Background: a hand-guided lifter has a handle whose arms are thin steel box tubes. Each arm turns on one screw, and the tube's walls are too thin to bear on it directly.

What the part must do:
- line the arm's pivot hole right through; the tube is 30 mm wide, 40 mm high and has 2 mm walls;
- stay fixed in the arm, whose hole can be made to suit, up to 18 mm;
- turn on a steel shoulder screw of 10 mm nominal diameter, through 150° at most, by hand and without regular greasing;
- carry 2.2 kN across the axis when someone pushes one grip hard against the handle's stop;
- leave the side plates next to the arm, 30.7 mm apart, free.

Sawdust is present. Quantity: 240 a year.

On the bare tube, 2.2 kN would press on two 2 mm edges, 40 mm² in all: 55 MPa, on steel against steel, which would wear the holes oval. A bush as long as the arm is wide spreads it over 10 × 30 mm and brings it down to 7 MPa.

Phosphor bronze runs on the steel screw at that pressure with little grease, and the movement is slow and rare.

The bore is 10.1 mm, a small running play. Outside it measures 14.06 mm for a press fit in a 14 mm hole, which leaves a 2 mm wall and takes little out of the arm. At 30 mm it ends flush with the arm and has 0.7 mm of play between the side plates, so it cannot jam there, and it touches one only when the arm itself does. It is turned and drilled in one chucking, so bore and outside run true, and its outer edges are broken by 0.4 mm to start the press fit.

The part in FreeCAD (millimetres):

```python
"""Pivot bush."""

import FreeCAD as App
import Part
from FreeCAD import Vector

EDGE = 0.4
PIN_PLAY = 0.1
ARM_W = 30
PIVOT_D = 10
PIVOT_BUSH_D = 14
PRESS = 0.06


def ring(d, inner, length, edge=EDGE):
    """A ring about Z with its outer edges broken."""
    body = Part.makeCylinder(d / 2, length)
    rims = [e for e in body.Edges if isinstance(e.Curve, Part.Circle)]
    body = body.makeChamfer(edge, rims)
    bore = Part.makeCylinder(inner / 2, length + 2, Vector(0, 0, -1))
    return body.cut(bore)


part = ring(PIVOT_BUSH_D + PRESS, PIVOT_D + PIN_PLAY, ARM_W)

result = part
Part.show(result)
```
